The lower half of a bench-top pump controller carries its electronics, admits cooling air for 14 W and must be V-0, in room air at 0 to 40 °C; 1,000 a year. Measured from the middle (x), cable end (y) and inner floor (z), a circuit board lies at z 12 over y -2 to 144, with 3.7 mm holes at x ±33 and ±100 (y 28 and 111) and x ±52 (y 74), screw heads hanging 2.9 mm below it near y 28, 57 and 83.5, and four sockets at x -49.3, -14.3, 20.7 and 55.7 whose mouths, at y -8, take 100 N down. The lid is 254 x 254 mm with 3 mm walls, its rim at z 33.8, rebated 1.7 mm wide and 2.5 mm high inside both side walls from y 11.7 to 230.3, and its screw bosses ending at z 51.8 (x ±113, y 32 and 212); 1.5 mm end plates, 245 wide with 3 mm corner chamfers, stand 4.3 mm inside each end from z 0.7, and 13 mm square feet go underneath.

One part has to offer ten board supports, four lid posts and two plate grooves, so I mould it in V-0 ABS with 3 mm walls and 2° draft.

Ten 12 mm pillars take 2.9 mm tapping screws. Floor ribs 9 mm high run under two of the pillar rows, clear of the hanging screw heads, and leave 3 mm below the board.

A load at a socket's mouth would act 36 mm ahead of the front screws. Rests 1.8 mm thick, either side of each socket, start at y 7 and cut that to 15 mm. Two rests then share 100 x 36 / 21 = 171 N.

The lid posts rise 51.8 mm. They are cored from below, which keeps their walls near 2 mm and lets short screws reach the lid. Lips 3 mm high align the side walls.

Air slots sit at y 148.5 to 201.5, behind the board, so the floor under the circuit is closed. Shallow recesses locate the feet.

The part in CadQuery (millimetres):

```python
"""Bottom shell, drawn upside down: its rim is on z = 0, its inner floor on z = 33, and x is reversed. INSIDE and OUTSIDE turn x back."""

import math

import cadquery as cq

CASE_W, CASE_D, SHELL_H, SEAM = 254, 254, 36, 0.8
SIDE_R, EDGE_R, DRAFT = 7, 2.5, 2
WINDOW_W, WINDOW_H = 231, 52
VENTS = 18
VENT_PITCH = 6.2
VENT_W = 2.6
VENT_L = 53
FOOT = 13
FOOT_X = 106
FOOT_Y = 17
WALL, ROOT_R, FOOT_RECESS = 3, 0.8, 0.5
RIB, RIB_DRAFT, BOSS_DRAFT, SHUTOFF_DRAFT = 1.8, 0.5, 1, 3
INLET_Y = 175  # the floor's slots lie behind the board, and the floor under it is closed
CROSS_RIB_H = 9
FLOOR_RIB_YS = (74, 111)
LIP_W, LIP_H, LIP_L, LIP_Y, PLAY = 1.4, 3, 218, 121, 0.3
TOWER_X = 113
TOWER_YS = (32, 212)
BOSS_H = 15
TOWER_D, TOWER_BORE, TOWER_FLOOR, TOWER_HOLE = 13.4, 9.4, 2.5, 4.2
PILLAR_D, PILLAR_H, PILLAR_PILOT, REST_L = 6.5, 12, 2.3, 8
PILLARS = [(x, y) for y in (28, FLOOR_RIB_YS[1]) for x in (-100, -33, 33, 100)] + [(x, FLOOR_RIB_YS[0]) for x in (-52, 52)]
TOWERS = [(x, y) for y in TOWER_YS for x in (-TOWER_X, TOWER_X)]
FEET = [(x, y) for y in (FOOT_Y, CASE_D - FOOT_Y) for x in (-FOOT_X, FOOT_X)]
ROOM_H = SHELL_H - WALL
TOWER_H = 2 * ROOM_H + SEAM - BOSS_H
PANEL_Y = 4.3
PANEL_H = 65.4
PANEL_T = 1.5
PANEL_BACK = PANEL_Y + PANEL_T
RIB_Y = PANEL_BACK + PLAY + RIB / 2
MOUTH_Y, MOUTH_W, MOUTH_H, MOUTH_ANGLE = 4.75, 4.7, 5, 20  # lead-in of the grooves
FORK_X = 117.5
FORK_L = 5
FORK_PLAY = 0.1
LOWER_FLARE = 0.25
FORK_SEAT = ROOM_H - (PANEL_H - SEAM) / 2
FORKS = [(x, y + PANEL_T / 2) for y in (PANEL_Y, CASE_D - PANEL_BACK) for x in (-FORK_X, FORK_X)]
PUMP_X = -49.3
PUMP_PITCH = 35
RESTS = [(PUMP_X + (k - 0.5) * PUMP_PITCH, RIB_Y + REST_L / 2) for k in range(5)]
INSIDE = cq.Plane(origin=(0, 0, ROOM_H), xDir=(-1, 0, 0), normal=(0, 0, -1))
OUTSIDE = cq.Plane(origin=(0, 0, SHELL_H), xDir=(-1, 0, 0), normal=(0, 0, -1))


def end_edges(solid):
    """The edges round both end faces, but for the rim."""
    return solid.faces("<Y or >Y").edges("not <Z")


def tub(inset=0):
    """A shell's drafted body, with its rim on z = 0; inset by the wall, its room."""
    body = (
        cq.Workplane("XY")
        .center(0, CASE_D / 2)
        .rect(CASE_W - 2 * inset, CASE_D - 2 * inset)
        .extrude(SHELL_H - inset, taper=DRAFT)
        .edges("|Y and >Z")
        .fillet(SIDE_R - inset)
    )
    return end_edges(body).fillet(ROOT_R if inset else EDGE_R)


def forks(flare):
    """Narrow ribs across the grooves. Their slots hold an end plate upright."""
    ribs = cq.Workplane(INSIDE).pushPoints(FORKS).rect(RIB, FORK_L).extrude(ROOM_H, taper=RIB_DRAFT)
    spread = 2 * ROOM_H * math.tan(math.radians(flare))
    slots = (
        cq.Workplane("XY", origin=(0, 0, -FORK_SEAT))
        .pushPoints(FORKS)
        .rect(2 * RIB + spread, PANEL_T + FORK_PLAY + spread)
        .extrude(ROOM_H, taper=flare)
    )
    return ribs.cut(slots)


def cross_ribs(ys):
    """They stiffen the floor from wall to wall."""
    return (
        cq.Workplane(INSIDE)
        .pushPoints([(0, y) for y in ys])
        .rect(CASE_W, RIB)
        .extrude(CROSS_RIB_H, taper=RIB_DRAFT)
        .intersect(tub(WALL / 2))
    )


def plain_shell(vent_y, flare):
    """Walls, panel grooves, end windows and vents."""
    groove_ribs = (
        cq.Workplane(INSIDE)
        .pushPoints([(0, RIB_Y), (0, CASE_D - RIB_Y)])
        .rect(CASE_W, RIB)
        .extrude(ROOM_H, taper=RIB_DRAFT)
    )
    rooms = tub(WALL).cut(groove_ribs)
    main_room = end_edges(rooms.solids("<<Y[1]")).fillet(ROOT_R)
    mouths = (
        cq.Workplane("XY")
        .pushPoints([(0, MOUTH_Y), (0, CASE_D - MOUTH_Y)])
        .rect(CASE_W - 2 * (WALL + PLAY), MOUTH_W)
        .extrude(MOUTH_H, taper=MOUTH_ANGLE)
    )
    window_h = (WINDOW_H - SEAM) / 2
    window_top = WINDOW_W / 2 - window_h * math.tan(math.radians(DRAFT))
    windows = (
        cq.Workplane("XZ")
        .polyline([(-WINDOW_W / 2, 0), (WINDOW_W / 2, 0), (window_top, window_h), (-window_top, window_h)])
        .close()
        .extrude(-CASE_D)
    )
    vents = (
        cq.Workplane("XY", origin=(0, 0, ROOM_H))
        .pushPoints([(side * k * VENT_PITCH, vent_y) for side in (-1, 1) for k in range(1, VENTS + 1)])
        .rect(VENT_W, VENT_L)
        .extrude(WALL, taper=SHUTOFF_DRAFT)
    )
    return (
        tub()
        .cut(rooms.solids("<Y or >Y"))
        .cut(main_room)
        .union(forks(flare))
        .cut(mouths)
        .cut(windows)
        .cut(vents)
    )


def roots(shell):
    """Where the round bosses meet a shell's floor."""
    return shell.edges("%CIRCLE").filter(lambda edge: abs(edge.Center().z - ROOM_H) < 0.01)


shell = plain_shell(INLET_Y, LOWER_FLARE)  # its vents let the cooling air in

lip_x = (CASE_W - 2 * WALL + LIP_W) / 2
lips = (
    cq.Workplane(INSIDE)
    .workplane(offset=ROOM_H)
    .pushPoints([(-lip_x, LIP_Y), (lip_x, LIP_Y)])
    .rect(LIP_W, LIP_L)
    .extrude(LIP_H, taper=DRAFT)
)
towers = cq.Workplane(INSIDE).pushPoints(TOWERS).circle(TOWER_D / 2).extrude(TOWER_H, taper=BOSS_DRAFT)
pillars = cq.Workplane(INSIDE).pushPoints(PILLARS).circle(PILLAR_D / 2).extrude(PILLAR_H, taper=BOSS_DRAFT)
shell = roots(shell.union(lips).union(towers).union(pillars)).fillet(ROOT_R)

# rests that carry the board beside each pump socket
rests = cq.Workplane(INSIDE).pushPoints(RESTS).rect(RIB, REST_L).extrude(PILLAR_H, taper=RIB_DRAFT)
shell = shell.union(cross_ribs(FLOOR_RIB_YS)).union(rests)

# The wells of the case screws and the recesses of the feet.
wells = (
    cq.Workplane(OUTSIDE)
    .pushPoints(TOWERS)
    .circle(TOWER_BORE / 2)
    .extrude(WALL + TOWER_H - TOWER_FLOOR, taper=BOSS_DRAFT)
)
foot = cq.Sketch().rect(FOOT + 1, FOOT + 1).vertices().fillet(1)
recesses = cq.Workplane(OUTSIDE).pushPoints(FEET).placeSketch(foot).extrude(FOOT_RECESS, taper=SHUTOFF_DRAFT)
screw_holes = cq.Workplane(OUTSIDE).pushPoints(TOWERS).circle(TOWER_HOLE / 2).extrude(2 * TOWER_H)
pilots = (
    cq.Workplane("XY", origin=(0, 0, ROOM_H - PILLAR_H))
    .pushPoints(PILLARS)
    .circle(PILLAR_PILOT / 2)
    .extrude(PILLAR_H, taper=RIB_DRAFT)
)

result = shell.cut(wells).cut(recesses).cut(screw_holes).cut(pilots)
```
